The tilting cradle of a welding machine is a welded box with a bolted floor, and this wall closes its rear. It stands between side plates 500 mm apart. Heights count from the tilt axis: the top plate's underside is at +95 mm and the floor's upper face at -110 mm. The drive's 1,500 N·m enters the box at one side only, so the wall must help to keep it square.

Behind it, fitters must reach two brush holders on the floor, each 72 mm wide and 54 mm high, and a gear between +5 and +30 mm. A sheet cover of 330 x 150 mm closes the opening against spatter, with six M5 screws 306 mm apart across and 60 mm apart in height. 60 a year.

Two demands pull against each other: a full plate keeps the box square, and a large hole lets hands in. I fill the whole 500 x 205 mm rear with 10 mm S235 and cut one window of 280 x 124 mm. That leaves 110 mm of plate at each side and 65 mm above, joined as a frame.

The window's middle lies 32 mm below the tilt axis. Its upper edge is then level with the gear's top face, and its sill is 16 mm above the floor, so a brush holder lifted 20 mm slides straight out. The corners have 12 mm radii, because a sharp corner would start cracks when the box twists. At 10 mm the plate takes the cover's M5 threads without nuts.

It is laser cut, and tapped after the box is welded.

CAD program (CadQuery, mm):

```python
"""Cradle back, drawn lying flat: Y is the height from the tilt axis, and Z = 0 is the outer face."""

import cadquery as cq

CRADLE_W = 530
CRADLE_TOP = 110
CRADLE_BOTTOM = -120
CRADLE_T, CRADLE_END_T, FLOOR_T = 15, 10, 10
FLOOR_Z = CRADLE_BOTTOM + FLOOR_T
CRADLE_WINDOW = (280, 124)
CRADLE_WINDOW_Z = -32
CRADLE_COVER_HOLES = [(u, v) for u in (-153, 153) for v in (-60, 0, 60)]


def cradle_end():
    width = CRADLE_W - 2 * CRADLE_T
    height = CRADLE_TOP - CRADLE_T - FLOOR_Z
    return (
        cq.Workplane("XY")
        .box(width, height, CRADLE_END_T, centered=(True, False, False))
        .translate((0, FLOOR_Z, 0))
    )


def make_cradle_back():
    window_plane = cq.Workplane("XY", origin=(0, CRADLE_WINDOW_Z, 0))
    window = window_plane.rect(*CRADLE_WINDOW).extrude(CRADLE_END_T).edges("|Z").fillet(12)
    holes = window_plane.pushPoints(CRADLE_COVER_HOLES).circle(5 / 2).extrude(CRADLE_END_T)
    return cradle_end().cut(window).cut(holes)


result = make_cradle_back()
```
